On a spinning rotor hub, a yoke rocks on two opposite pivot screws. At each one a small part must fill the gap between hub and yoke, so that the yoke can't rattle along its pivots at rest.

Measured from the rotor's axis, the hub's rim is a cylinder of 44 mm radius, 7 mm high. The yoke's inner flat lies at 47 mm, flush with the end of a bush 7 mm across. The ground pivot screw between them is 4.97 mm thick. The yoke rocks up to 13° each way, once a turn, at up to 4,500 rpm. Leave about 0.05 mm of play. In flight other washers centre the yoke, so the load here is little more than the part's own centrifugal force. It can't be greased. Yearly need: 800.

The gap is 3 mm and the play 0.05 mm, so the spacer is 2.95 mm long. Its 5.1 mm bore turns freely on the screw. At 10 mm outside it covers the 7 mm bush and also bears on the yoke's flat around it.

Something always slides while the yoke rocks, and there is no grease: in flight the spacer is thrown against the yoke and rocks with it, so its bore slides on the screw. Acetal runs dry against metal. It is also light: the spacer weighs 0.24 g, and at 4,500 rpm and 45 mm radius it presses on the bush with only about 2.4 N. Steel would weigh more than five times as much and press that much harder.

It is turned, drilled and parted off, and the second face is finished to length, because the play depends on it.

The part in build123d (millimetres):

```python
"""Pivot spacer. z runs outward along the pivot, from the hub's rim at 44 mm from the rotor's axis."""

from build123d import *

MOTOR_D = 88
PIVOT_FACE = 47
PIVOT_SPACER, PIVOT_PLAY = (5.1, 10), 0.05


def half_section(*corners):
    """The sketch of a turned piece through corners (diameter, z, edge); a positive edge is a radius, a negative one a chamfer."""
    with BuildSketch(Plane.XZ) as sketch:
        Polygon(*[(d / 2, z) for d, z, *_ in corners], align=None)
        for d, z, edge in (corner for corner in corners if len(corner) == 3):
            vertex = sketch.vertices().sort_by_distance((d / 2, z, 0))[0]
            fillet(vertex, edge) if edge > 0 else chamfer(vertex, -edge)
    return sketch.sketch


def sleeve(bore, outer, length, edge=-0.2):
    with BuildPart() as part:
        revolve(half_section((bore, 0, edge), (outer, 0, edge), (outer, length, edge), (bore, length, edge)), Axis.Z)
    return part.part


PIVOT_SPACER_L = PIVOT_FACE - MOTOR_D / 2 - PIVOT_PLAY

result = sleeve(*PIVOT_SPACER, PIVOT_SPACER_L)
```
